- Job: seal the lid of an outdoor electronics case to IP65 for years, and survive the lid being reopened.
- The groove is in the case's rim: 2 mm wide, 1.2 mm deep. A flat lid comes down until metal meets metal.
- The groove's middle line, from the centre of the case: a rectangle 198 × 157 mm that steps inboard on a 4 mm radius round each lid screw, and on a 9 mm radius round a notch at (−15.5, 82.5). Corners where arcs meet the straights are blended at 4 mm.
- Lid screws: (±96, ±75.5), (−96, 10), (99.5, 0), (−37, −75.5), (44, −75.5), (−37, 80.5), (44, 80.5).
- It is laid in by hand.
- 50,000 a year.

The lid stops on metal, so the groove sets the squeeze and only the cord's height is mine to choose. At 1.6 mm in a 1.2 mm groove it is pressed by 25%, enough to seal without depending on screw torque.

The cord is 1.6 mm wide too, with 0.7 mm radii on all four edges. Its section is about 2.1 mm² against at least 2.4 in the groove, so the rubber has somewhere to go when the lid closes. Being nearly round, it seals even if it twists as it is laid.

Silicone keeps its spring outdoors. A straight cord cut to length would leave a joint and would have to be coaxed round ten screws, so I mould the ring to the groove's own path. The mould parts at half height, and the cord needs no draft.

CAD program (CadQuery, mm):

```python
"""Lid gasket."""

import cadquery as cq

LENGTH = 202
WIDTH = 161
CORNER = 5
WALL = 4
SCREW_X, SCREW_Y, MID_XS = LENGTH / 2 - CORNER, WIDTH / 2 - CORNER, (-37, 44)
BUMPS = [(99.5, 0), *[(x, WIDTH / 2) for x in MID_XS[::-1]]]
LID_SCREWS = [(-SCREW_X, SCREW_Y), (-SCREW_X, 10), *[(x, -SCREW_Y) for x in (-SCREW_X, *MID_XS, SCREW_X)], BUMPS[0], (SCREW_X, SCREW_Y), *BUMPS[1:]]
NOTCH, NOTCH_R = (-15.5, 82.5), 7
GROOVE_BOSS_R = 4
GASKET_D = 1.6


def on_sides(edge, inset):
    """Whether an upright edge lies on the case's straight sides, moved in by inset."""
    c = edge.Center()
    return min(abs(abs(c.x) + inset - LENGTH / 2), abs(abs(c.y) + inset - WIDTH / 2)) < 0.01


bosses = cq.Workplane("XY").pushPoints(LID_SCREWS).circle(GROOVE_BOSS_R).extrude(GASKET_D)
notch = cq.Workplane("XY").pushPoints([NOTCH]).circle(NOTCH_R + WALL / 2).extrude(GASKET_D)

# The area within the gasket's middle line, which passes inboard of every lid screw
gasket_area = (
    cq.Workplane("XY")
    .rect(LENGTH - WALL, WIDTH - WALL)
    .extrude(GASKET_D)
    .edges("|Z")
    .fillet(CORNER - WALL / 2)
    .cut(bosses)
    .cut(notch)
    .edges("|Z")
    .filter(lambda e: on_sides(e, WALL / 2))
    .fillet(4)
)
middle_line = gasket_area.faces("<Z").wires().val()

gasket = (
    cq.Workplane("XY")
    .newObject([*middle_line.offset2D(GASKET_D / 2), *middle_line.offset2D(-GASKET_D / 2)])
    .toPending()
    .extrude(GASKET_D)
    .faces("|Z")
    .edges()
    .fillet(0.7)
)

result = gasket
```
